A slow gear motor stands upright under a rotary table and drives it through a pinion on its shaft. This part keeps the pinion from creeping up and off.

Heights are from the pinion's top face.

- The shaft is 80 mm in diameter and ends 1 mm below that face.
- The pinion's bore has a keyway that reaches 45.4 mm from the axis. The key must not be able to climb out.
- The pinion's tooth roots lie on a 186 mm circle, and nothing may cover the teeth.
- The shaft's end has an M20 thread on its axis, for a hexagon screw with a head 12.5 mm high.
- The table's underside turns 55 mm above the pinion.
- The teeth are straight. Weight and misalignment give less than 1 kN along the shaft.
- It runs in oil at up to 40 rpm.
- Three a year.

A plain disc under the shaft's screw is enough, since straight teeth give hardly any force along the shaft. At three a year I turn it from a slice of C45 bar, both faces, and leave it bare in the oil.

The diameter of 108 mm follows from the keyway. It reaches 45.4 mm from the axis and the disc 54, so the disc closes the keyway with 8.6 mm to spare and stays well inside the tooth roots. It bears on the pinion outside the 80 mm bore. With a 1 mm chamfer, and less the keyway, that ring has about 3,700 mm², and 1 kN gives 0.3 MPa. The screw's own pull of about 10 kN brings that to 3 MPa, which is still little for steel.

The shaft ends 1 mm lower, so the disc presses on the pinion and not on the shaft. It is then held up only near its rim, and the screw's full torque would bend it. So the screw is tightened to 40 Nm, which pulls with about 10 kN, ten times the force along the shaft. That bends the disc to about 150 MPa, and C45 bar of this size yields at about 275 MPa. So light a screw can work loose and let the pinion climb, so it must be set with thread-locking compound on clean, dry threads. At 12 mm thick, disc and screw head together stand 24.5 mm high, which leaves 30 mm under the table. The hole is 22 mm.

The part in build123d (millimetres):

```python
"""Pinion washer."""

from build123d import *

UNDERCUT = (5, 0.8, 3)  # relief at a ground seat's shoulder: length, depth and radius, ramp
TABLE_KEY = (80, 22, 14, 9, 90)
METRIC = {6: (6.6, 1, 10, 5, 10, 4), 8: (9, 1.25, 13, 6, 13, 5.3), 10: (11, 1.5, 16, 8, 16, 6.4), 12: (13.5, 1.75, 18, 10, 18, 7.5),
          16: (17.5, 2, 24, 14, 24, 10), 20: (22, 2.5, 30, 17, 30, 12.5), 24: (26, 3, 36, 19, 36, 15), 30: (33, 3.5, 45, 22, 46, 18.7),
          36: (39, 4, 54, 27, 55, 22.5)}
CUT = Mode.SUBTRACT


def shaft_line(start, steps, lead=0, hole=0):
    """The half section of a shaft, each step (diameter, up to z); lead chamfers the corners that stand out."""
    radii, levels, line = [hole / 2, *(d / 2 for d, z in steps), hole / 2], [start, *(z for d, z in steps)], []
    for under, r, over, foot, top in zip(radii, radii[1:], radii[2:], levels, levels[1:]):
        line += [(max(r - lead, under), foot), (r, foot + lead)] if lead and r > under else [(r, foot)]
        line += [(r, top - lead), (max(r - lead, over), top)] if lead and r > over else [(r, top)]
    return list(dict.fromkeys([(hole / 2, start), *line, (hole / 2, levels[-1])]))


def undercuts(start, steps, ground):
    """The sections of the reliefs at the shoulders of a shaft's ground steps."""
    length, depth, ramp = UNDERCUT
    radii, levels = [0, *(d / 2 for d, z in steps), 0], [start, *(z for d, z in steps)]
    shoulders = [(radii[k + 1], z, way) for k in ground for z, way in zip(levels[k:], (1, -1)) if radii[k + 1 - way] > radii[k + 1]]
    return [[(r + 1, z), (r - depth, z, depth), (r - depth, z + way * (length - ramp)), (r, z + way * length), (r + 1, z + way * length)] for r, z, way in shoulders]


def outline(points):
    """A face through (u, v) or (u, v, corner radius)."""
    with BuildSketch() as sketch:
        Polygon(*(p[:2] for p in points), align=None)
        for u, v, r in (p for p in points if len(p) > 2 and p[2]):
            fillet(sketch.vertices().sort_by_distance((u, v, 0))[0], r)
    return sketch.sketch


def turned(points, mode=Mode.ADD):
    """Revolves an outline of (radius, z) about Z."""
    revolve(Plane.XZ * outline(points), Axis.Z, mode=mode)


def stepped(start, *steps, hole=0, lead=0, ground=()):
    turned(shaft_line(start, steps, lead, hole))
    for relief in undercuts(start, steps, ground):
        turned(relief, CUT)


with BuildPart() as washer:
    stepped(0, (TABLE_KEY[0] + 28, 12), hole=METRIC[20][0], lead=1)

result = washer.part
```
